Small rubber-tyred rollers on the rim of a robot's omni wheels each need a rigid centre, 9,000 a year in all. The tyre is moulded on to it, 20 mm long, 13 mm across in the middle and 8.7 mm at its end faces; inside, a fixed pin of 1.97 mm runs right through, and a bronze bush (2 mm bore, 5.02 mm outside, 3 mm long, edges chamfered 0.2 mm) is pressed in flush at each end. The roller carries up to 185 N across its axis, in a blow, and a stalled wheel pushes it endways with 133 N, which has to reach the bush.

The core has to hold two bushes in line and give the rubber a surface to bond to. It is aluminium 6061, turned from drawn 7 mm bar, whose outside needs no cutting. That matters at 9,000 a year.

The 7 mm outside leaves 1 mm of wall round the bushes and 0.9 mm of rubber at the tyre's end faces. At 133 N the bond sees 133 / (π × 7 × 20) = 0.3 MPa.

A 4 mm hole runs through, 1 mm clear of the pin all round. Each end is bored to 5 mm, 3 mm deep, so the bush is pressed in by 0.02 mm and stops flush on a shoulder. That shoulder also passes the end thrust to the bush: 133 N on the 4.2 mm² inside the bush's chamfer is 32 MPa. A 0.3 mm chamfer at each mouth starts the bush straight.

The model, in build123d:

```python
"""Roller core."""

from build123d import *

EDGE = 0.3  # edge break and lead-in
ROLLER_L = 20
CORE_D, CORE_BORE_D = 7, 4
ROLLER_BUSH = (2, 5, 3)  # bore, outside, length


def half_section(*points):
    """The sketch that a turned piece is revolved from, through (diameter, z) points."""
    with BuildSketch(Plane.XZ) as section:
        with BuildLine():
            Polyline(*[(d / 2, z) for d, z in points], close=True)
        make_face()
    return section.sketch


_, seat_d, seat_l = ROLLER_BUSH
end = ROLLER_L / 2
half = [(CORE_D, end), (seat_d + 2 * EDGE, end), (seat_d, end - EDGE), (seat_d, end - seat_l), (CORE_BORE_D, end - seat_l)]
with BuildPart() as core:
    revolve(half_section(*half, *[(d, -z) for d, z in reversed(half)]))

result = core.part
```
